Under the bed of a toy tipper, this piece joins the bed to its hinge, holds it level at rest and stops it at 55 degrees. Taking x back from the front axle and z up from the floor, the bed's 0.76 mm floor has its underside at z = 26 and 3.1 mm holes on the centre line at x = 28 and 61, and is to be welded on; the chassis deck below has its top at z = 22.5, is 0.91 mm thick, and has two slots from x = 46.5 to 74.4, each spanning 11.7 to 13.55 mm from the centre line. The 3 mm hinge pin lies at x = 70, z = 16.2, and a 2.5 mm axle crosses at x = 71.5, z = 10.75. At the stop a child pushes with 20 N, 82 mm from the pin; 200,000 a year.

I use a folded channel of 0.91 mm DC01, 26.4 mm wide, from a progressive die. Its cheeks rest on the deck from x = 22 to the start of the slots at 46.5, and fill the 3.5 mm between deck and bed. Behind that they drop through the slots as two ears, with 0.35 mm of room on the outside.

Each ear ends in an eye of 3.5 mm radius. That leaves 0.9 mm to the axle and 1.85 mm of steel round the 3.3 mm pin hole.

The back of each ear is a straight edge, angled so that it lies flat on the slot's end at 55 degrees. The push is 1.64 N m and the stop is 5.9 mm from the pin, so it takes 278 N. Over two contacts 0.91 mm square that is 168 MPa, not far below the 200 MPa or so at which DC01 usually yields; a harder push would dent them.

Two half-sheared studs, 3 mm across and 0.5 mm high, set the rail in the bed's holes for welding without standing above the floor.

The part in CadQuery (millimetres):

```python
"""Bed rail. A channel under the bed that rests on the deck and ends in the two hinge ears."""

from math import acos, atan2, cos, hypot, radians, sin, tan
import cadquery as cq

PLATE = 0.91
BEND_R = 1  # inside radius of the folds
DECK_Z = 22.5
BED_Z = 26
HINGE_X, HINGE_Z, TIP = 70, 16.2, 55
RAIL_HALF = 13.2
RAIL_FRONT = 22
EAR_X = 48
EYE_R = 3.5
SLOT_END = 74.4
STUDS_X, STUD_D, STUD_H = (28, 61), 3, 0.5  # half-sheared in the rail; they set it in the floor's holes for welding
PIN_HOLE = 3.3
FOLD = PLATE + BEND_R  # outside radius of the chassis' and rail's folds


def slope(angle):
    return tan(radians(angle))


def outline(corners):
    """A sketch through corners (u, v) or (u, v, radius)."""
    points = [c[:2] for c in corners]
    sketch = cq.Sketch().polygon(points + points[:1])
    for u, v, r in (c for c in corners if c[2:]):
        sketch = sketch.reset().vertices(cq.selectors.NearestToPointSelector((u, v, 0))).fillet(r)
    return sketch.reset()


def ear_corners():
    """A cheek of the rail, below its fold. At full tip the ear's straight back lies flat on the end of the deck's slot."""
    reach, top = SLOT_END - HINGE_X, BED_Z - FOLD - 0.2
    drop, tip = DECK_Z - PLATE - 1 - HINGE_Z, radians(TIP)
    heel_x = reach * cos(tip) - drop * sin(tip)
    heel_y = reach * sin(tip) + drop * cos(tip)
    neck_x, neck_y = EAR_X - HINGE_X, DECK_Z - HINGE_Z
    upper = atan2(heel_y, heel_x) - acos(EYE_R / hypot(heel_x, heel_y))  # the normals of the edges that run into the eye
    lower = atan2(neck_y, neck_x) + acos(EYE_R / hypot(neck_x, neck_y)) - radians(360)
    step = (upper - lower) / 2
    eye_r = EYE_R / cos(step / 2)
    eye = [(eye_r * cos(lower + step * k), eye_r * sin(lower + step * k)) for k in (0.5, 1.5)]
    end = HINGE_X + heel_x - (top - HINGE_Z - heel_y) * slope(TIP)
    return [(RAIL_FRONT, top), (RAIL_FRONT, DECK_Z, 0.6), (EAR_X, DECK_Z, 1), *[(HINGE_X + x, HINGE_Z + y, EYE_R - 0.01) for x, y in eye],
            (HINGE_X + heel_x, HINGE_Z + heel_y, 1), (end, top)]


cheek = ear_corners()
end, top = cheek[-1]

cheeks = (
    cq.Workplane("XZ", origin=(0, RAIL_HALF, 0))
    .placeSketch(outline(cheek))
    .extrude(PLATE)
    .mirror("XZ", union=True)
)

base = cq.Workplane("XY", origin=(RAIL_FRONT, 0, top))
inside = (
    base.box(end - RAIL_FRONT, 2 * (RAIL_HALF - PLATE), BED_Z - PLATE - top, centered=(False, True, False))
    .edges("|X and >Z")
    .fillet(BEND_R)
)
channel = (
    base.box(end - RAIL_FRONT, 2 * RAIL_HALF, BED_Z - top, centered=(False, True, False))
    .edges("|X and >Z")
    .fillet(FOLD)
    .cut(inside)
)

pin = cq.Workplane("XZ", origin=(HINGE_X, 0, HINGE_Z)).circle(PIN_HOLE / 2).extrude(RAIL_HALF, both=True)
studs = (
    cq.Workplane("XY", origin=(0, 0, BED_Z))
    .pushPoints([(x, 0) for x in STUDS_X])
    .circle(STUD_D / 2)
    .extrude(STUD_H)
)

result = channel.union(cheeks).cut(pin).union(studs).cut(studs.translate((0, 0, -PLATE)))
```
